- Job: the foot of a 3.7 kg bench microscope; it houses the lamp's electrics. 4,000 a year.
- Datum: optical axis (x to the rear) and bench (z = 0). Underside at z = 6.9, deck at z = 41.
- Arm: stands on the deck from x = 64 to 122.5. Three M4 screws from below at (67.8, ±17.8) and (117.5, 0).
- Lamp housing: 51 mm foot on the axis, screws at (0, ±17.5). LED plate: M2.5 at (±8.5, 0); its leads go down through a grommet in a 6 mm hole at (8, -13).
- Feet: M3 at x = -45 and 97, y = ±48.
- Dimmer: wheel 36 x 3.4 mm at (40, -50), centred at z = 23, must be reachable from the side. Board top at z = 12.1, M3 at (15, -40) and (65, -40).
- Snap-in switch, 19.2 x 13 mm, at (-3.5, -44), for a 2.5 mm wall. M8 power jack at the rear, z = 25.5.
- The focus carriage must stop at z = 43 above (78, 0).
- Load: 20 N down, up to 81.5 mm ahead of the axis. The lamp needs air.

The base must be light, yet hold many parts in fixed places. A die-cast A380 shell does this with 2.5 mm walls, which also suit the switch's clips. It is open below and has 2 degrees of draft, so posts, vents and switch opening come from the die.

The plan is 190.5 x 135 mm. With 20 N at the stage's front edge, the centre of mass need lie only 20 x 36.5 / 36 = 20 mm behind the front feet.

A raised flat spine carries arm and lamp; the wings slope away at 4 degrees. Five slots in the spine let air through. A 2 mm boss on the deck stops the carriage.

The thumbwheel slot, 28 x 4.8 mm, lies across the die's draw. It is milled afterwards, which saves a slide in the tool. The wheel shows about 1 mm outside the wall.

The part in CadQuery (millimetres):

```python
"""Base."""

from math import cos, radians, sin, tan
import cadquery as cq

SIDES = (-1, 1)
PITCH = 0.5  # M3


def slope(angle):
    return tan(radians(angle))


def mirrored(half):
    """An outline that is symmetric about the x axis, from its +y half."""
    return [*((x, -y) for x, y in half), *reversed(half)]


def inset(points, by):
    """The corners of an anticlockwise outline, moved inward."""
    moved = []
    for before, at, after in zip([points[-1], *points], points, [*points[1:], points[0]]):
        at = cq.Vector(*at)
        a, b = (cq.Vector(0, 0, 1).cross(step).normalized() for step in (at - cq.Vector(*before), cq.Vector(*after) - at))
        at = at + (a + b) * (by / (1 + a.dot(b)))
        moved.append((at.x, at.y))
    return moved


def pin(at, d, start, end, draft):
    """A round boss from start to end, narrowing by the draft."""
    length = abs(end - start)
    way = 1 if end > start else -1
    return cq.Solid.makeCone(d / 2, d / 2 - length * slope(draft), length, cq.Vector(*at, start), cq.Vector(0, 0, way))


def tapped(at, size, length):
    """The tool for a blind tapped hole that goes up from a point."""
    core, depth = size - PITCH, length + 2 * PITCH
    return (
        cq.Workplane("XZ", origin=at)
        .polyline([(0, 0), (size / 2, 0), (size / 2, length), (core / 2, length), (core / 2, depth), (0, depth + 0.3 * core)])
        .close()
        .revolve(360, (0, 0, 0), (0, 1, 0))
    )


FOOT_H, COVER_T = 6, 0.91
BASE_Z, DECK_Z, BASE_WALL, BASE_DRAFT = FOOT_H + COVER_T, 41, 2.5, 2
BASE_PLAN = mirrored([(-65, 25), (-61, 28.5), (-56.5, 67.5), (114.5, 67.5), (120.5, 28.5), (125.5, 25)])
BASE_R = 4
BASE_W, BASE_REAR = -BASE_PLAN[2][1], BASE_PLAN[5][0]
WING_Z, WING_SLOPE, SPINE_W = 34.5, 4, 23.5
NOSE_X, NOSE_SLOPE = -41, 11
FEET = [(x, side * 48) for x in (-45, 97) for side in SIDES]
VENT_X, VENT_W, VENT_PITCH = (44, 60), 3, 9
WHEEL_AT = (40, -50)
WHEEL_Z = (21.3, 24.7)
WHEEL_SLOT = (28, 4.8)
BOARD_Z = 10.5
BOARD_T = 1.6
BOARD_SCREWS = [(-25, 10), (25, 10)]
JACK_Z = 25.5
LOW_STOP_X = 78
FOCUS_DOWN = 11
CARRIAGE_Z = (54, 122)
LAMP_SCREW_R = 17.5
LED_SCREW_R = 8.5


def wing_z(y):
    return WING_Z + (BASE_W - abs(y)) * slope(WING_SLOPE)


SWITCH = (-3.5, -44, wing_z(-44))
JACK = (BASE_REAR - (JACK_Z - BASE_Z) * slope(BASE_DRAFT), 0, JACK_Z)
ARM_FEET = [(67.8, -17.8), (67.8, 17.8), (117.5, 0)]
BOARD_POSTS = [(WHEEL_AT[0] + x, WHEEL_AT[1] + y) for x, y in BOARD_SCREWS]
LED_HOLES = [(side * LED_SCREW_R, 0) for side in SIDES]
LAMP_HOLES = [(0, side * LAMP_SCREW_R) for side in SIDES]
LEAD_AT, LEAD_HOLE = (8, -13), 6


def base_body(wall=0):
    """The outside of the base, or the room under its wall."""
    plan = inset(BASE_PLAN, wall)
    sketch = cq.Sketch().polygon([*plan, plan[0]]).vertices().fillet(BASE_R)
    body = cq.Workplane("XY", origin=(0, 0, BASE_Z)).placeSketch(sketch).extrude(DECK_Z + 2 - BASE_Z, taper=BASE_DRAFT)

    shoulder = SPINE_W + 3.5 - wall / 2
    roof = [(BASE_W + 1, 0), (BASE_W + 1, wing_z(BASE_W + 1) - wall), (shoulder, wing_z(shoulder) - wall), (SPINE_W - wall / 2, DECK_Z - wall)]
    body = body.intersect(
        cq.Workplane("YZ", origin=(-70, 0, 0))
        .polyline(roof + [(-y, z) for y, z in reversed(roof)])
        .close()
        .extrude(200)
    )

    nose = [(x, DECK_Z - wall + (x - NOSE_X) * slope(NOSE_SLOPE)) for x in (130, -70)]
    body = body.intersect(
        cq.Workplane("XZ").polyline([(-70, 0), (130, 0), *nose]).close().extrude(BASE_W + 5, both=True)
    )
    if wall:
        body = body.edges().filter(lambda e: e.BoundingBox().zmin > BASE_Z + 1 and abs(e.Center().y) > 30).fillet(1)
    return body


base = base_body().cut(base_body(BASE_WALL))
for p, z in [*((p, BASE_Z) for p in FEET), *((p, BOARD_Z + BOARD_T) for p in BOARD_POSTS)]:
    base = base.union(pin(p, 7.6, wing_z(p[1]) - 1.5, z, 1.5))
for p in LED_HOLES:
    base = base.union(pin(p, 6, DECK_Z - 1, DECK_Z - 4.5, 1.5))
base = base.union(pin((LOW_STOP_X, 0), 8, DECK_Z, CARRIAGE_Z[0] - FOCUS_DOWN, 3))

base = base.cut(
    cq.Workplane("XY", origin=(sum(VENT_X) / 2, 0, DECK_Z))
    .rarray(1, VENT_PITCH, 1, 5)
    .rect(VENT_X[1] - VENT_X[0], VENT_W)
    .extrude(-BASE_WALL)
)

# rocker switch, 19.2 x 13
x, y, z = SWITCH
base = base.cut(cq.Workplane("XY").box(19.2, 13.1, 5, centered=False).translate((x - 9.6, y - 6.5, z - 4)))

base = base.cut(
    cq.Workplane("XZ", origin=(WHEEL_AT[0], -(BASE_W - 4), sum(WHEEL_Z) / 2))
    .rect(*WHEEL_SLOT)
    .extrude(4)
    .edges("|Y")
    .fillet(1.25)
)

for p in FEET:
    base = base.cut(tapped((*p, BASE_Z), 3, 6))
for p in BOARD_POSTS:
    base = base.cut(tapped((*p, BOARD_Z + BOARD_T), 3, 6))

for points, d, depth in [(LED_HOLES, 2.5, 6), (LAMP_HOLES, 2.5, 4), (ARM_FEET, 4.5, 4), ([LEAD_AT], LEAD_HOLE, 4)]:
    base = base.cut(cq.Workplane("XY", origin=(0, 0, DECK_Z)).pushPoints(points).circle(d / 2).extrude(-depth))

jack_plane = cq.Plane(origin=JACK, xDir=(0, 1, 0), normal=(cos(radians(BASE_DRAFT)), 0, sin(radians(BASE_DRAFT))))
base = base.cut(cq.Workplane(jack_plane).circle(8.2 / 2).extrude(3, both=True))

result = base
```
